Eight M6 × 16 cap screws of class 12.9 hold a robot's tilting wrist housing to its drive, on a 32 mm circle. The housing is cast aluminium that yields at about 200 MPa, and its floor is only 5 mm thick there. Each screw pulls with about 14.5 kN under a Ø10 head and needs 9 mm of thread beyond the floor. Design what protects the floor under the heads. It lies at the bottom of a Ø42.5 round pocket, in gear grease, and the joint passes 96 N m at peak in both directions. One per robot, 300 robots a year.

Directly under a head, 14.5 kN on 44 mm² is about 330 MPa, and the aluminium would creep until the screws were loose. Loose Ø12 washers would reach 16 + 6 = 22 mm from the centre, past the pocket's wall at 21.25, so one ring serves all eight screws.

It measures 42 mm outside and 20 inside, which covers the heads fully and drops into the pocket with 0.25 mm all round. Less its holes it bears on about 800 mm², or 100 mm² a screw. If the load spreads evenly, that brings the pressure down to 145 MPa.

The thickness follows from the screws: 16 mm less 5 of floor and 9 of thread leaves 2. The steel itself sees the 330 MPa under the heads, which is below the yield of S355 but above that of plain mild steel.

The ring is laser-cut with eight 6.6 mm holes, tumbled so that no burr lifts it off the floor, and blackened.

CAD program (OpenSCAD, mm):

```openscad
// Clamp ring.

$fn = 96;
eps = 0.01;

CLEARANCE_M6 = 6.6;

J5_OUTPUT_CIRCLE = 32;
J5_OUTPUT_COUNT = 8;
J5_OUTPUT_START = 22.5;

// Clamp ring: spreads the output screws' load over the tilt housing's floor
outer = 42;
inner = 20;
sheet = 2;

function polar(radius, angle) = [radius * cos(angle), radius * sin(angle)];

function ring(circle, count, start = 0) =
    [for (k = [0 : count - 1]) polar(circle / 2, start + 360 * k / count)];

J5_OUTPUT_SCREWS = ring(J5_OUTPUT_CIRCLE, J5_OUTPUT_COUNT, J5_OUTPUT_START);

// A flat piece with a pattern of round holes.
module holed(thickness, spots = [], d = 0) {
    difference() {
        linear_extrude(thickness) children();
        for (p = spots)
            translate([p[0], p[1], -eps])
                cylinder(h = thickness + 2 * eps, d = d);
    }
}

holed(sheet, J5_OUTPUT_SCREWS, CLEARANCE_M6)
    difference() {
        circle(d = outer);
        circle(d = inner);
    }
```
